Inside a solenoid pilot valve, this small nozzle is the seat through which the pilot air escapes until the coil is switched on. It is pressed into a 2.5 mm bore in the steel pole face, which is the datum.

A plunger moves 0.7 mm to the pole. It carries a rubber disc, 3.5 mm across, whose face is 6.7 mm from the pole at rest and would come to 6.0 mm; the disc can yield 0.6 mm on a spring. It must shut the nozzle at half stroke. In front of the disc lies a washer, 1 mm thick with a 2.6 mm hole, and air has to flow between it and the nozzle. The plunger's spring, 3.5 mm inside, stands round the nozzle's foot on the pole and needs centring.

The exhaust bore should be larger than the 1 mm inlet orifice. The magnetic flux must not bypass the gap between plunger and pole. Air: up to 10 bar. We need 30,000 a year.

Steel here would carry flux past the working gap, so the nozzle is of brass, turned from bar in one chucking with the tip outward.

It stands 6.35 mm out of the pole. That leaves 0.35 mm to the disc at rest, half of the 0.7 mm stroke, and the disc yields for the other half. The bore is 1.1 mm, or 0.95 mm²; the open gap at its edge is π x 1.1 x 0.35 = 1.2 mm², so the bore sets the flow.

The tip is 1.7 mm across, which leaves a seat 0.3 mm wide. From there the nozzle widens to 3.2 mm near the pole. Where it passes the washer it is at most 2.1 mm thick, so air gets through the 2.6 mm hole.

The first 1 mm is a straight collar of 3.2 mm that centres the spring. The shank is 3 mm long, but it grips only over the first 1 mm under the collar, where it is 2.52 mm. The other 2 mm are turned down to 2.48 mm and lead it in. The grip of 0.02 mm on 2.5 mm is 0.8%, and brass yields at about 0.3%, or 310 MPa. It then grips with up to 290 MPa, and at a friction of 0.15 pressing in a full 3 mm of it would take 0.15 x 290 x π x 2.5 x 3 = 1,025 N. The only square face to push on is the seat, 1.3 mm², which would see about 780 MPa and be crushed.

Over 1 mm it takes about 340 N, or 260 MPa on the seat, which the brass stands. A drop of oil on the shank keeps the friction from rising above 0.15. The air pushes the nozzle into the pole, so 1 mm of grip is enough. The bore may close to 1.05 mm there, still over the inlet's 1 mm.

The part in FreeCAD (millimetres):

```python
"""Exhaust nozzle. Of brass, so that it leads no flux past the working gap."""

import FreeCAD as App
import Part
from FreeCAD import Vector

WELL_L = 6
OVERTRAVEL = 0.35
NOZZLE_SEAT = 2.5
NOZZLE_GRIP = 0.02
NOZZLE_GRIP_L, NOZZLE_PLAY = 1, 0.02  # a longer grip would crush the seat as it is pressed in; the rest leads in
NOZZLE_D, NOZZLE_TIP, NOZZLE_L, NOZZLE_SHANK, EXHAUST_D = 3.2, 1.7, WELL_L + OVERTRAVEL, 3, 1.1


def nozzle_outline():
    """(radius, z) from the tip to the collar that centres the plunger spring."""
    return [(NOZZLE_TIP / 2, NOZZLE_L), (NOZZLE_D / 2, 1), (NOZZLE_D / 2, 0)]


shank = (NOZZLE_SEAT + NOZZLE_GRIP) / 2
lead = (NOZZLE_SEAT - NOZZLE_PLAY) / 2
(tip_r, tip_z), (cone_r, cone_z), (collar_r, collar_z) = nozzle_outline()

nozzle = Part.makeCylinder(lead, NOZZLE_SHANK - NOZZLE_GRIP_L, Vector(0, 0, -NOZZLE_SHANK))
grip = Part.makeCylinder(shank, NOZZLE_GRIP_L, Vector(0, 0, -NOZZLE_GRIP_L))
collar = Part.makeCylinder(collar_r, cone_z - collar_z, Vector(0, 0, collar_z))
cone = Part.makeCone(cone_r, tip_r, tip_z - cone_z, Vector(0, 0, cone_z))
nozzle = nozzle.multiFuse([grip, collar, cone]).removeSplitter()

exhaust = Part.makeCylinder(EXHAUST_D / 2, NOZZLE_L + NOZZLE_SHANK + 2, Vector(0, 0, -NOZZLE_SHANK - 1))
nozzle = nozzle.cut(exhaust)

result = nozzle
Part.show(result)
```
